Wanted: the pin on which one end of a tilting shoe bin turns. The buyer fits it from inside the bin with a hand screwdriver. Distances are from the cabinet side's inner face.

- It seats on a socket whose face is at 2 mm. The socket has a hexagonal pocket, 7.7 mm across flats and 3.2 mm deep, and below it a pilot for a 3.5 × 16 mm countersunk wood screw.
- The screw's tip may go no deeper than 12 mm below the side's face.
- The bin's bracket has a collar with a 12.3 mm bore, lying from 3 to 9 mm. It must turn freely through 70° however hard the screw is tightened, and must not slip off.
- The bin's turning must not undo the screw.
- Load: 160 N across the collar, 10,000 openings.
- 120,000 a year.

Tightening must not lock the bin, so the pin seats on the socket, not on the bracket. Its journal is 8 mm long between the socket's face and its own flange, while the collar is 6 mm, which leaves 1 mm at each end. At 12 mm across it has 0.3 mm of play in the bore.

A hexagonal spigot, 7.5 mm across flats and 3 mm long, enters the pocket and takes the drag of the turning collar before it can reach the screw. Its end is chamfered to find the pocket.

The screw's head sinks deep into the pin, 4 mm above the side's face, which puts the tip at 12 mm. With the load at the far end of a drifted collar, the screw must clamp with about 160 × 8 / 6 = 210 N.

Acetal, injection moulded, runs well without grease. The 20 mm flange keeps the collar on, and the driver's recess widens slightly toward the open end so that the core draws.

The model, in CadQuery:

```python
"""Pivot pin. Seats on the socket before its flange can pinch the bracket. Its hexagon keeps it from turning and undoing its screw."""

import math

import cadquery as cq

CLEAR = 0.5  # a clearance hole over its screw
SCREW_D = 3.5
HEAD_RISE = 4  # the screw's head above the side's face, which puts the tip of a 16 mm screw 12 below it
PIN_D = 12
END_PLAY = 1
FLANGE_D = 20
FLANGE_T = 2
HUB_H = 6
KEY_AF = 7.5
KEY_L = 3
LEAD_IN = 0.5


under = FLANGE_T + HUB_H + 2 * END_PLAY
top = under + FLANGE_T

key = (
    cq.Workplane("XY")
    .workplane(offset=FLANGE_T)
    .polygon(6, KEY_AF / math.cos(math.pi / 6))
    .extrude(-KEY_L)
    .faces("<Z")
    .edges()
    .chamfer(LEAD_IN)
)

screw_head = (
    cq.Workplane("XZ")
    .polyline([
        (0, top),
        (SCREW_D + CLEAR, top),
        (SCREW_D + CLEAR / 2, HEAD_RISE + CLEAR / 2),
        (0, HEAD_RISE - SCREW_D),
    ])
    .close()
    .revolve(360, (0, 0), (0, 1))
)

pin = (
    cq.Workplane("XY")
    .workplane(offset=FLANGE_T)
    .circle(PIN_D / 2)
    .extrude(under - FLANGE_T)
    .faces(">Z")
    .workplane()
    .circle(FLANGE_D / 2)
    .extrude(FLANGE_T)
    .union(key)
    .cut(screw_head)
    .faces(">Z")
    .workplane(origin=(0, 0, top))
    .hole(SCREW_D + CLEAR)
)

result = pin
```
